A small brushless motor drives a gripper through this pinion, at up to 5,500 rpm and 85 mNm, with constant starts and reversals. It must never work loose, because it can be reached only by taking the gripper apart.

From the motor's flange face, the shaft steps from 4 to 3 mm at 2.5 mm and ends at 12 mm. Its 3 mm part has a flat 0.3 mm deep, from 3 to 7 mm.

The wheel to be driven has 85 teeth, module 0.5, 20°, unshifted and hardened. It lies from 8 to 11.5 mm, with its axis 25.15 mm away. The ratio is 85:15.

Motor and pinion go in together through a 12 mm hole in a plate that reaches from 0 to 5 mm. 1,500 a year; greased; no flank grinding.

15 teeth at standard distance would sit at 25.0 mm. The extra 0.15 mm is a shift of 0.3 module, which also spares so small a pinion from undercut. The tip is 8.8 mm, so it passes the 12 mm hole.

The teeth are 5 mm wide, from 7 to 12 mm, and overlap the wheel on both sides. Below them a 4.5 mm hub rests on the shaft's step, which sets the height. The hub is 6.5 mm across, just under the 6.55 mm tooth root, so the hob runs out over it.

The 3.03 mm bore leaves a film for retaining compound along all 9.5 mm. About 75 mm² at only 10 MPa holds over 1 Nm, more than ten times the load. An M2 set screw through the hub on the flat backs the bond.

16MnCr5 is case-hardened on the teeth only, since the small thread should stay tough. The bore is ground afterwards.

The part in build123d (millimetres):

```python
"""Motor pinion, drawn upside down: z = 0 is the free end of the teeth, 12 mm from the motor's flange face, and +Z points to the motor."""

import math
from build123d import *

def polar(radius, angle, about=(0, 0)):
    return about[0] + radius * math.cos(math.radians(angle)), about[1] + radius * math.sin(math.radians(angle))


LEAD = 0.3  # lead-in of seats and bores
RUN = 0.03  # play of journals, pilots and bonded seats
PRESSURE_ANGLE, BACKLASH = 20, 0.04
MOTOR_PINION = (0.5, 15, 0.3)
BRAKE_PINION = (0.5, 17, 0)


def tip_d(gear):
    return round(gear[0] * (gear[1] + 2 + 2 * gear[2]), 2)


FAST_PINION_T = 5
FAST_SEAT_D = 3
MOTOR_HUB_D, BRAKE_HUB_D, FAST_PINION_H = 6.5, 7.2, 9.5
SET_SCREW_D = 2
SET_SCREW_H = 7.2
MOTOR_PINION_TURNED, BRAKE_PINION_TURNED = ([(tip_d(gear), 0, 0.2), (tip_d(gear), FAST_PINION_T, 0.2), (hub_d, FAST_PINION_T, 0), (hub_d, FAST_PINION_H, LEAD)]
                                            for gear, hub_d in ((MOTOR_PINION, MOTOR_HUB_D), (BRAKE_PINION, BRAKE_HUB_D)))


def level(z):
    return Plane.XY.offset(z)


def end_face(x):
    return Plane.YZ.offset(x)


def on_end(spot, x, turn=0):
    return Location(end_face(x)) * Location((*spot, 0), (0, 0, turn))


def from_end(spots, x):
    return Locations(*[on_end(spot, x) for spot in spots])


def drilled(d, depth, lead=0):
    """A hole that goes down from each location, with its lead-in."""
    Cylinder(d / 2, depth, align=(Align.CENTER, Align.CENTER, Align.MAX), mode=Mode.SUBTRACT)
    if lead:
        Cone(d / 2, d / 2 + lead, lead, align=(Align.CENTER, Align.CENTER, Align.MAX), mode=Mode.SUBTRACT)


def chamfered(steps):
    """The (radius, height) points of a turned contour, its corners broken."""
    points = [(0, steps[0][1]), *[(d / 2, z) for d, z, _ in steps], (0, steps[-1][1])]
    out = []
    for before, here, after, (_, _, c) in zip(points, points[1:], points[2:], steps):
        toward = lambda p: tuple(h + c * (q - h) / math.dist(p, here) for h, q in zip(here, p))
        out += [toward(before), toward(after)] if c else [here]
    return out


def half_section(steps, bore=0, lead=LEAD):
    low, high, r = steps[0][1], steps[-1][1], bore / 2
    inside = [(r + lead, high), (r, high - lead), (r, low + lead), (r + lead, low)] if bore and lead else [(r, high), (r, low)]
    with BuildSketch(Plane.XZ) as sketch:
        Polygon(*chamfered(steps), *inside, align=None)
    return sketch.sketch


def tooth_gaps(gear):
    """The gaps between involute teeth; a tooth points along +X."""
    m, teeth, shift = gear
    alpha = math.radians(PRESSURE_ANGLE)
    base, root, out = m * teeth / 2 * math.cos(alpha), m * (teeth / 2 - 1.25 + shift), tip_d(gear) / 2 + 0.1
    involute = lambda a: math.tan(a) - a
    half_tooth = (math.pi / 2 + 2 * shift * math.tan(alpha) - BACKLASH / m) / teeth + involute(alpha)
    flank = lambda r, side: polar(r, side * math.degrees(math.pi / teeth - half_tooth + involute(math.acos(min(base / r, 1)))))
    foot = max(root, base)
    with BuildSketch() as gap:
        with BuildLine():
            for side in (1, -1):
                ThreePointArc(flank(foot, side), flank((2 * foot + out) / 3, side), flank(out, side))
                if foot > root:
                    Line(flank(root, side), flank(foot, side))
            Line(flank(root, 1), flank(root, -1))
            ThreePointArc(flank(out, 1), (out, 0), flank(out, -1))
        make_face()
    with BuildSketch() as gaps:
        with PolarLocations(0, teeth, start_angle=180 / teeth):
            add(gap.sketch)
    return gaps.sketch


def hobbed(gear, z0, z1):
    extrude(level(z0) * tooth_gaps(gear), z1 - z0, dir=(0, 0, 1), mode=Mode.SUBTRACT)


gear = MOTOR_PINION
turned = MOTOR_PINION_TURNED
hub_d = MOTOR_HUB_D

with BuildPart() as pinion:
    revolve(half_section(turned, FAST_SEAT_D + RUN), Axis.Z)
    hobbed(gear, 0, FAST_PINION_T)
    with from_end([(0, SET_SCREW_H)], hub_d / 2):
        drilled(SET_SCREW_D, hub_d / 2)

result = pinion.part
```
